- Guides the upper end of a breaker pole's operating rod, which moves straight up to close.
- Housing: a horizontal aluminium shelf, 10 mm thick, with a 35 mm hole.
- Running partner: a zinc-plated steel sleeve of 27.65 mm diameter on the rod. It moves 14.9 mm each way, at about 1.2 m/s when opening, for 10,000 cycles.
- Below the shelf, the rod's wide head rises to within 5.1 mm of the underside.
- Above it, a flexible copper connector begins 21 mm from the axis.
- Shelf and sleeve are both at line voltage. The 630 A must take the connector, not the sliding joint.
- Warm indoor air, no lubrication; the guide must not grip the sleeve when damp.
- 3,000 a year.

The guide has to run dry on plated steel and keep current out of the sliding joint. Acetal does both and hardly swells in damp air, so the play can stay small. It is turned from tube.

The 28 mm bore gives the sleeve 0.35 mm of play. The outside is 35.08 mm, a press fit in the shelf that can take about 0.08 mm from the bore; the rest covers plating and warmth.

A press fit in plastic relaxes with time, so both directions are also blocked. A flange of 40 × 2 mm lies under the shelf and stops the bush when the closing rod drags it up. It leaves 3.1 mm above the rod's head. A circlip in a 33 mm groove just above the shelf stops it on the way down. Its lugs reach 22.1 mm from the axis, 1.1 mm more than the connector leaves, so it is fitted with them pointing sideways, along the connector's edge.

The wall is 3.5 mm, and 2.5 mm under the groove. The whole bush is 16.6 mm long.

The model, in CadQuery:

```python
"""Rod bush."""

import cadquery as cq

SHELF_T = 10
ROD_BUSH_D = 35
ROD_BUSH_BORE = 28
TIGHT = 0.04

CIRCLIPS = {35: (33, 1.5)}  # DIN 471 by shaft: groove, thickness


def circlip_seat(shaft):
    return CIRCLIPS[shaft][0], CIRCLIPS[shaft][1] + 0.1


seat = ROD_BUSH_D + 2 * TIGHT
groove_d, groove_w = circlip_seat(ROD_BUSH_D)

# acetal, which hardly swells; its flange lies under the shelf, its circlip on top
bush = (
    cq.Workplane("XY", origin=(0, 0, -2))
    .circle(40 / 2)
    .extrude(2)
    .faces(">Z")
    .workplane()
    .circle(seat / 2)
    .extrude(SHELF_T)
    .faces(">Z")
    .workplane()
    .circle(groove_d / 2)
    .extrude(groove_w)
    .faces(">Z")
    .workplane()
    .circle(seat / 2)
    .extrude(3)
    .faces("<Z or >Z")
    .edges()
    .chamfer(0.3)
    .faces(">Z")
    .workplane()
    .hole(ROD_BUSH_BORE)
)

result = bush
```
